A small robot's head doesn't turn. This part closes the head's case from below and fixes it to the chest. Datum: neck axis and the case's middle plane; z down to the chest, y forward, mm.

- Case middle: joint at z 11, outline x ±12.3, y 11.5 to −34.5, with a bulge to y −35.8 over x ±5.2. Locating holes Ø3.4, 1 deep, at ±8.9/8.1.
- Four 1.7 mm case screws from below: ±8.9/8.1 and ±9.3/−31.3, heads seated at z 14.4.
- Chest: flat top at z 22.5, ending 7.4 ahead of the neck axis, central hole Ø5.1, two 2 mm tapping screws at ±8/0, entering 4 mm.
- Kit plates must also fit: M2 nuts at x ±13.5, y −6.5, −14.5, −22.5, −30.5, and at ±8/−36, bearing at z 14.5; plates lie on z 16 and reach inward to x ±10.2 and y −33.
- A buzzer inside at y −25 must be heard.
- Someone may lift the 1.9 kg robot by its head: 19 N.

I make the base as one moulding in PA6-GF30: a shallow tray with 1.4 mm floor, 2.4 mm at the raised panel behind the neck, and a neck standing on it. A separate neck would put another joint into the path of the 19 N lift.

The neck is a 22 mm disc reaching to z 22.5. Solid, it would be over 6 mm thick and sink, so it is cored from inside, leaving 1.8 mm at its face. Two posts stay in the core with 1.6 mm pilots for the chest screws. A hand at the head's middle pulls 11.5 mm behind them, and the neck tips on the chest's edge, 7.4 mm ahead: 19 × (11.5 + 7.4) / 7.4 = 49 N, or about 24 N each. On 4 mm of thread, some 25 mm², that is 1 MPa, which PA6-GF30 bears easily. A 5 mm spigot centres the neck in the chest.

Two 3.3 mm spigots place the tray on the case. Ten lugs round its edge hold the nuts between crush ribs 3.85 mm apart, so a 4 mm nut stays put before its screw arrives. Three 2 mm holes let the buzzer out. All these features lie along z, so a two-plate mould will do.

CAD program (build123d, mm):

```python
"""Head base."""

import math
from functools import cache
from build123d import *

DRAFT = 0.6
GRID = 8  # pitch of all kit holes
M2_HOLE = 2.2
M2_POCKET = 4.1
NUT_GRIP, CRUSH_RIB = 3.85, 1  # a nut of 4 across flats is pressed in between ribs of this diameter
SIDES = (-1, 1)
CASE_X, CASE_TOP, CASE_END, CASE_Z, SEAM_Z = 12.3, 11.5, -34.5, 16, 11
CASE_WALL, CASE_TOP_R, CASE_END_R, COVER_WALL = 1.8, 5, 2.5, 1.4
BULGE_X = 5.2
BULGE_END = -35.8
PANEL_X, PANEL_END, PANEL_Z = 9.6, -32, 17
LUG_X, LUG_REACH, LUG_WIDTH, LUG_PLATE = 13.5, 2.5, 6.2, 1.5
LUG_ROWS = [-6.5 - GRID * k for k in range(4)]
END_LUG_Y = -36
HEAD_POSTS = [(s * 8.9, 8.1) for s in SIDES]
END_POSTS = [(s * 9.3, -31.3) for s in SIDES]
CASE_SCREW_Z = 14.4
CASE_SCREW_HOLE = 1.9
SPIGOT_D, SPIGOT_H, POST_D = 3.3, 0.8, 4.9
HORN_D = 22
NECK_Z = 22.5


def discs(d, centres=((0, 0),)):
    with BuildSketch() as sketch:
        with Locations(*centres):
            Circle(d / 2)
    return sketch.sketch


def hexagons(across, centres=((0, 0),), turn=0):
    with BuildSketch() as sketch:
        with Locations(*centres):
            RegularPolygon(across / 2, 6, major_radius=False, rotation=turn)
    return sketch.sketch


def pads(length, width, centres=((0, 0),), radius=0):
    with BuildSketch() as sketch:
        with Locations(*centres):
            RectangleRounded(length, width, radius) if radius else Rectangle(length, width)
    return sketch.sketch


def outline(*corners):
    """A closed outline through corners (u, v) or (u, v, radius)."""
    points = [c[:2] for c in corners]
    if sum(a[0] * b[1] - a[1] * b[0] for a, b in zip(points, points[1:] + points[:1])) < 0:
        points.reverse()
    with BuildSketch() as sketch:
        Polygon(*points, align=None)
        for u, v, radius in [c for c in corners if len(c) == 3]:
            fillet(sketch.vertices().sort_by_distance((u, v, 0))[0], radius)
    return sketch.sketch


def symmetric(*corners):
    """The outline whose right half runs through the corners."""
    return outline(*corners, *[(-c[0], *c[1:]) for c in reversed(corners)])


def prism(sketch, start, end, along="Z", draft=0, mode=Mode.ADD):
    """Extrudes a sketch between two places on an axis; with draft it narrows toward the end.
    The sketch's coordinates are (y, z) along X, (x, z) along Y and (x, y) along Z."""
    plane, way = {"X": (Plane.YZ, 1), "Y": (Plane.XZ, -1), "Z": (Plane.XY, 1)}[along]
    with BuildPart() as feature:
        extrude(sketch, amount=abs(end - start), dir=(0, 0, 1), taper=draft)
        if way * (end - start) < 0:
            mirror(about=Plane.XY, mode=Mode.REPLACE)
    add(plane.offset(way * start) * feature.part, mode=mode)


def cut(sketch, start, end, along="Z", draft=0):
    prism(sketch, start, end, along, draft, Mode.SUBTRACT)


def polar(radius, angle):
    return radius * math.cos(angle), radius * math.sin(angle)


def crush_ribs(centres, turn, floor, mouth):
    """Three tapered ribs on alternate flats of each nut pocket."""
    flats = [polar((NUT_GRIP + CRUSH_RIB) / 2, math.radians(turn + a)) for a in (0, 120, 240)]
    prism(discs(CRUSH_RIB, [(x + u, y + v) for x, y in centres for u, v in flats]), floor, mouth, draft=2.5)


def case_outline(inset=0):
    x, top, end = CASE_X - inset, CASE_TOP - inset, CASE_END + inset
    return symmetric((x, top, CASE_TOP_R - inset), (x, end, max(CASE_END_R - inset, 0.5)))


def case_room():
    """The inside of the case, with a post for a screw in each corner."""
    x, top, end = CASE_X - CASE_WALL, CASE_TOP - CASE_WALL, CASE_END + CASE_WALL
    (head_x, head_y), (end_x, end_y) = HEAD_POSTS[1], END_POSTS[1]
    head_x, head_y, end_x, end_y = head_x - POST_D / 2, head_y - POST_D / 2, end_x - 2, end_y + 2
    return symmetric((head_x, top), (head_x, head_y, POST_D / 2), (x, head_y), (x, end_y), (end_x, end_y, 1), (end_x, end))


def bulge_outline():
    return symmetric((BULGE_X, CASE_END + 1), (BULGE_X, BULGE_END, 0.8))


def side_lugs():
    return [(s * LUG_X, y) for s in SIDES for y in LUG_ROWS]


def end_lugs():
    return [(s * GRID, END_LUG_Y) for s in SIDES]


def lug_slits(more=0):
    # The wall outside each nut is too thin to fill and is left open
    return pads(2 + more, 2.3 + more, [(x + math.copysign(2, x), y) for x, y in side_lugs()]) + pads(2.3 + more, 2 + more, [(x, y - 2) for x, y in end_lugs()])


def nut_pockets():
    return hexagons(M2_POCKET + 0.05, side_lugs(), 30) + hexagons(M2_POCKET + 0.05, end_lugs()) + lug_slits()


def cover_shell(way):
    """The tray with ten keyhole lugs, on the case's +Z side (way 1)."""
    seam, face, inner = way * SEAM_Z, way * CASE_Z, way * (CASE_Z - COVER_WALL)
    prism(case_outline(0.05), seam, face, draft=1)
    prism(bulge_outline(), seam, face, draft=1)
    prism(pads(2 * LUG_REACH + 0.1, LUG_WIDTH, side_lugs()), seam, face, draft=DRAFT)
    prism(pads(LUG_WIDTH, 2 * LUG_REACH + 0.1, end_lugs()), seam, face, draft=DRAFT)
    cut(case_room(), seam, inner, draft=DRAFT)
    cut(nut_pockets(), seam, way * (CASE_Z - LUG_PLATE), draft=0.55)
    for lugs, turn in [(side_lugs()[:len(LUG_ROWS)], 0), (side_lugs()[len(LUG_ROWS):], 180), (end_lugs(), 90)]:
        crush_ribs(lugs, turn, way * (CASE_Z - LUG_PLATE), way * (SEAM_Z + 0.4))
    cut(discs(M2_HOLE, side_lugs() + end_lugs()) + pads(1, 3.8, side_lugs()) + pads(3.8, 1, end_lugs()), way * (CASE_Z - LUG_PLATE), face)
    prism(discs(SPIGOT_D, HEAD_POSTS), seam, way * (SEAM_Z - SPIGOT_H))


def panel_outline(top, inset=0):
    x, end = PANEL_X - inset, PANEL_END + inset
    return symmetric((x, top - inset, 1), (x, end + 3.2), (x - 3, end + 2.6), (x - 3, end, 0.5))


@cache
def make_head_base():
    screws = [(s * GRID, 0) for s in SIDES]
    with BuildPart() as base:
        cover_shell(1)
        prism(panel_outline(-3), CASE_Z, PANEL_Z)
        prism(discs(HORN_D), CASE_Z, NECK_Z, draft=1)
        prism(discs(5), NECK_Z, NECK_Z + 1.8)
        cut(discs(HORN_D - 4) - discs(4.2, screws), CASE_Z - COVER_WALL, NECK_Z - 1.8, draft=1)
        cut(discs(1.6, screws), NECK_Z, CASE_Z - COVER_WALL)
        cut(discs(2, [(k * 4, -25) for k in (-1, 0, 1)]), CASE_Z - COVER_WALL, PANEL_Z)  # the buzzer sounds through here
        cut(discs(CASE_SCREW_HOLE, HEAD_POSTS + END_POSTS), SEAM_Z - SPIGOT_H, CASE_Z)
        cut(discs(3.5, HEAD_POSTS + END_POSTS), CASE_SCREW_Z, NECK_Z)
    return base.part


result = make_head_base()
```
